The left side panel of our bench coater is a plain white sheet, and styling wants a black L on it: a leaning leg at the rear and a foot along the lower edge, with soft outer edges and no visible screws.

Coordinates are (y, height) in mm, from the chamber's axis and the bench. The panel is 2 mm steel. M3 x 6 screws come through it from inside at (-25,118), in a round hole, and at (-70,230), (95,116) and (205,116), in slots 3.8 wide that point at the first and run 1 mm each way.

Stay inside the panel's corners (-129,270), (212,270), (269,135), (222,60), (-134,60), and off its own screw heads, 5.6 across, at (-122,262), (207,262), (260,135), (218,68), (-126,68). Stand out 10 at most. It only takes knocks and wiping. 40 a year.

Forty a year is too few for a steel injection mould, so the trim is cast in black polyurethane. Its flat back and rounded front let it leave a simple mould in one direction.

Thickness follows from the hidden screws. Each goes into a brass M3 insert 5 mm long, pressed into a 4 mm blind hole from the back. At 7 mm thick, 2 mm of skin covers the insert. The screw passes the panel and enters 4 mm, so it can't push through.

The leg is 63 mm wide at its top and the foot 53 mm high, which puts all four inserts well inside the outline. The front edge is rounded to 4 mm. Cast resin shrinks and moves with heat; the trim is located at the round hole in its knee and slides in the panel's slots elsewhere.

The model, in CadQuery:

```python
"""Left trim."""

import cadquery as cq

INSERT = (4, 5)
TRIM_OUTLINE = [(-108, 250, 6), (-45, 250, 6), (-7, 143, 20), (250, 143, 9), (219, 90, 6), (-61, 90, 42)]
TRIM_T, TRIM_EDGE_R = 7, 4
TRIM_SCREWS = [(-70, 230), (-25, 118), (95, 116), (205, 116)]


trim = cq.Workplane("XY").polyline([c[:2] for c in TRIM_OUTLINE]).close().extrude(TRIM_T)
for x, y, r in TRIM_OUTLINE:
    trim = trim.edges(cq.selectors.NearestToPointSelector((x, y, TRIM_T / 2))).fillet(r)

trim = trim.faces(">Z").edges().fillet(TRIM_EDGE_R)

inserts = cq.Workplane("XY").pushPoints(TRIM_SCREWS).circle(INSERT[0] / 2).extrude(INSERT[1])

result = trim.cut(inserts)
```
